Three gears sit side by side on concentric shafts in a tilting stage, each driving its own train. You have the middle one. Its shaft is a bronze tube, 9.03 mm in diameter at the seat, too thin for a key or set screw.

It drives a brass gear of 70 teeth, module 1, 20 degree pressure angle, 45 mm away and 4 mm wide. With x along the shaft, that gear's teeth run from 6.8 to 10.8. The neighbour before you ends at 6.7 and the one after starts at 11.4. Both turn independently, so you mustn't rub on their teeth. The torque peaks at 0.54 N m, in both directions, at a few turns a second. It runs in vacuum with vacuum grease. One per stage, 30 a year.

A 45 mm centre distance with a 70-tooth mate leaves 2 x 45 - 70 = 20 teeth. They are hobbed straight across a turned blank, 4 mm wide to match the mate.

The smaller gear makes more turns, so it gets the harder metal: stainless 303 against brass. The tooth force is 540 / 10 = 54 N, and 54 / (4 x 1 x 0.32) = 42 MPa at the root.

The bore is 9 mm, a 0.03 mm press fit on the tube, which needs no key. A boss of 16 mm, 0.5 mm high, adds length to that fit. It also keeps the next gear's teeth away: the boss ends at 11.3, 0.1 mm short of the neighbour. At 16 mm it lies inside the 17.5 mm root circle, so the hob runs out freely.

CAD program (build123d, mm):

```python
"""Rotation sun gear. z runs along the shaft's x, and z = 0 is at x = 6.8, where the teeth start."""

from math import acos, atan, cos, pi, radians, sin, tan
from build123d import *

ZP = (0, 0, 1)
RUN = 0.04
UNDER = 0.02
FLOAT = 0.05
BACKLASH = 0.06
ROD_END = 4
ROD_SEAT = ROD_END - RUN - UNDER
SMALL_BEARING = (6, 13, 5, 15, 1)
TUBES = {"x": (12, -87.5), "rotation": (9, -102.5), "y": (6, -116)}  # diameter and rear end of the concentric shafts
SPUR_M, SUN_TEETH, IDLER_TEETH, X_IDLER_TEETH, SPUR_FACE, SPUR_BOSS = 1, 20, 70, 85, 4, 0.5
LAYER = {"x": 2.2, "rotation": 6.8, "y": 11.4}
STUD_D = 7
STUD_HEAD = (10, 1)
STUD_RECESS = (STUD_HEAD[0] + 0.5, STUD_HEAD[1] + 2 * FLOAT)
BACK_X = 1
FACE_X = 32
POCKET_X = 16
OPENING_X = 24
CUT = Mode.SUBTRACT
RISING = (Align.CENTER, Align.CENTER, Align.MIN)


def at(point, way=ZP, toward=None):
    """A place whose z axis points along way, and its x axis along toward."""
    return Location(Plane(origin=point, x_dir=toward, z_dir=way))


def both(half):
    return (-half, half)


def block(xs, ys, zs, mode=Mode.ADD):
    with Locations((sum(xs) / 2, sum(ys) / 2, sum(zs) / 2)):
        Box(xs[1] - xs[0], ys[1] - ys[0], zs[1] - zs[0], mode=mode)


def holes(points, way, *steps, mode=CUT):
    """Stepped holes that start at the points and run along way; a step is a diameter and its depth."""
    with Locations(*[at(p, way) for p in points]):
        for d, depth in steps:
            Cylinder(d / 2, depth, align=RISING, mode=mode)


def bore(d, span):
    holes([(0, 0, span[0])], ZP, (d, span[1] - span[0]))


def pitch_radius(module, teeth, helix=0):
    return module * teeth / 2 / cos(radians(helix))


def involute(module, teeth, helix=0, backlash=BACKLASH):
    """The cross section of a 20 degree gear, with a tooth on +x."""
    pitch, angle = pitch_radius(module, teeth, helix), atan(tan(radians(20)) / cos(radians(helix)))
    base, tip, root = pitch * cos(angle), pitch + module, pitch - 1.25 * module
    foot = max(base, root)

    def flank(radius, side, turn):
        roll = acos(min(base / radius, 1))
        half = pi / 2 / teeth - backlash / 2 / pitch + tan(angle) - angle - tan(roll) + roll
        return (radius * cos(turn + side * half), radius * sin(turn + side * half))

    edges, step = [], 2 * pi / teeth
    for turn in (k * step for k in range(teeth)):
        for side in (-1, 1):
            edges.append(Edge.make_three_point_arc(*[flank(r, side, turn) for r in (foot, (foot + tip) / 2, tip)]))
            if foot > root:
                edges.append(Edge.make_line(flank(root, side, turn), flank(foot, side, turn)))
        edges.append(Edge.make_line(flank(tip, -1, turn), flank(tip, 1, turn)))
        edges.append(Edge.make_line(flank(root, 1, turn), flank(root, -1, turn + step)))
    return Face(Wire(edges))


def spur(teeth, hole, boss_d, boss_l, recess=False, key=None):
    with BuildPart() as gear:
        extrude(involute(SPUR_M, teeth), amount=SPUR_FACE, dir=ZP)
        holes([(0, 0, SPUR_FACE)], ZP, (boss_d, boss_l), mode=Mode.ADD)
        bore(hole, (0, SPUR_FACE + boss_l))
        if recess:
            bore(STUD_RECESS[0], (0, STUD_RECESS[1]))
        if key:
            block((0, hole / 2 + key[3]), both(key[0] / 2), (0, SPUR_FACE + boss_l), CUT)
    return gear.part


ROD_BUSH_X = (POCKET_X - 0.75 - FLOAT, OPENING_X + 0.75 + FLOAT)
X_BEARING_X = (POCKET_X - SMALL_BEARING[4], FACE_X - 0.5)
SPURS = {"x_sun": (SUN_TEETH, TUBES["x"][0], 16, SPUR_BOSS), "rotation_sun": (SUN_TEETH, TUBES["rotation"][0], 16, SPUR_BOSS), "y_sun": (SUN_TEETH, TUBES["y"][0], 16, SPUR_BOSS),
         "idler": (IDLER_TEETH, STUD_D, 16, SPUR_BOSS, True), "x_idler": (X_IDLER_TEETH, STUD_D, 16, LAYER["x"] - BACK_X - FLOAT, True),
         "rod_pinion": (SUN_TEETH, ROD_SEAT, 10, ROD_BUSH_X[0] - LAYER["rotation"] - SPUR_FACE), "x_pinion": (SUN_TEETH, SMALL_BEARING[0] + UNDER, 10.5, X_BEARING_X[0] - LAYER["x"] - SPUR_FACE)}

result = spur(*SPURS['rotation_sun'])
```
